A robot vacuum's blower must breathe out through a grille in the robot's side, quietly and without blowing into the body. Design the piece between them. Origin: floor under the robot's centre; x outward, y rearward, z up; mm.
- The blower's nozzle points along x and ends at x 124. Outside it measures y 51 to 66 and z 57 to 73, corners of 2; its wall is 1 thick.
- Before the grille lies a foam pad, 42 wide, 30 high and 8 thick. The middle of its inner face is at (148.5, 54, 60), and that face looks back along a line turned 20° from x toward y.
- The robot's roof is at z 75.
- Air comes from a 50 W blower, slightly warm.
- The piece is pushed on by hand from outside, before the foam.
- 60,000 a year.

Slower air is quieter in the foam and the grille, so the piece is a funnel. The nozzle's opening measures 13 × 14 mm, 182 mm²; the mouth is about 32 mm wide and 24 mm high, roughly 770 mm², and the mean speed falls to about a quarter.

The roof leaves only 2 mm above the nozzle. The funnel therefore stays almost level on top and widens downward and to both sides, more toward the front, where the foam's middle lies. Its mouth is cut off at the foam's slant, so the pad sits flat on the whole edge and overlaps it.

A sleeve 3 mm long goes over the nozzle's end and is glued there. Its bore is 15.2 × 16.2 mm, which leaves 0.1 mm a side for sliding, glue and the tolerance of both mouldings. A press fit of 14.96 × 15.96 mm, 0.04 mm under the nozzle, would bind and scrape off the glue. The funnel's inside starts at the same size, so no step stands in the core's way.

The load is small, and walls of 1.2 mm in ABS, about 1.05 mm on the steepest flank, are enough.

It is injection moulded and pulled along the neck. Since it only widens toward the mouth, a plain core forms the inside, and the mould parts along the slanted edge.

The model, in build123d:

```python
"""Exhaust duct. A funnel from the blower's nozzle to the foam behind the left grille."""

from build123d import *

DRAFT = 0.6
EXHAUST = (51, 66, 57, 73)
EXHAUST_X, EXHAUST_ANGLE, EXHAUST_R = 124, 110, 158
NOZZLE_ROOM = 0.1  # a side, for sliding, glue and tolerance


def outline(*corners):
    """A polygon; a third number rounds its corner."""
    turn = sum(a[0] * b[1] - a[1] * b[0] for a, b in zip(corners, corners[1:] + corners[:1]))
    face = Face(Wire.make_polygon([c[:2] for c in corners[:: 1 if turn > 0 else -1]]))
    for x, y, r in (c for c in corners if len(c) > 2 and c[2]):
        face = face.fillet_2d(r, [face.vertices().sort_by_distance((x, y, 0))[0]])
    return face


def box(x0, x1, y0, y1, r=0):
    return outline((x0, y0, r), (x1, y0, r), (x1, y1, r), (x0, y1, r))


def faces_of(sketch):
    return [f for s in sketch for f in faces_of(s)] if isinstance(sketch, list) else list(sketch.faces())


PLANES = {"z": (Plane.XY, 1), "x": (Plane.YZ, 1), "y": (Plane.XZ, -1)}  # sketches are (x, y), (y, z) and (x, z)


def prisms(sketch, start, end, lean=DRAFT, along="z"):
    """The sketch extruded from one level to another; it narrows toward the end by the draft."""
    plane, sign = PLANES[along]
    base, solids = plane.offset(sign * start), []
    way = base.z_dir * sign * (end - start)
    for face in faces_of(sketch):
        solid = Solid.extrude(base.location * face, way)
        sides = [f for f in solid.faces() if abs(f.normal_at().dot(base.z_dir)) < 0.01]
        solids.append(solid.draft(sides, Plane(base.origin, z_dir=way), lean) if lean else solid)
    return solids


def pad(sketch, start, end, lean=DRAFT, along="z"):
    add(prisms(sketch, start, end, lean, along))


def pocket(sketch, start, end, lean=DRAFT, along="z"):
    add(prisms(sketch, start, end, lean, along), mode=Mode.SUBTRACT)


def radial(sketch, angle, r0, r1):
    """Sketches (along the rim, z) extruded along the radius at an angle from the front."""
    return [Rot(0, 0, angle) * s for s in prisms(sketch, -r0, -r1, 0, "y")]


def before_foam():
    return radial(box(-80, 80, 0, 120), EXHAUST_ANGLE, 60, EXHAUST_R)[0]


y0, y1, z0, z1 = EXHAUST
neck = lambda t: box(y0 - t, y1 + t, z0 - t, z1 + t, 2 + t)
sections = lambda t: ((EXHAUST_X, neck(t)), (EXHAUST_X + 9, neck(t + 0.15)), (EXHAUST_X + 34, box(y0 - 14 - t, y1 + 9 + t, z0 - 12 - t, z1 + 0.45 + t, 2.2 + t)))
funnel = lambda t: Solid.make_loft([(Plane.YZ.offset(x).location * face).outer_wire() for x, face in sections(t)], True)
with BuildPart() as p:
    pad(neck(1.3), EXHAUST_X - 3, EXHAUST_X, 0, "x")
    add(funnel(1.3))
    pocket(neck(NOZZLE_ROOM), EXHAUST_X - 3, EXHAUST_X, 0, "x")
    add(funnel(NOZZLE_ROOM), mode=Mode.SUBTRACT)
    add(before_foam(), mode=Mode.INTERSECT)

result = p.part
```
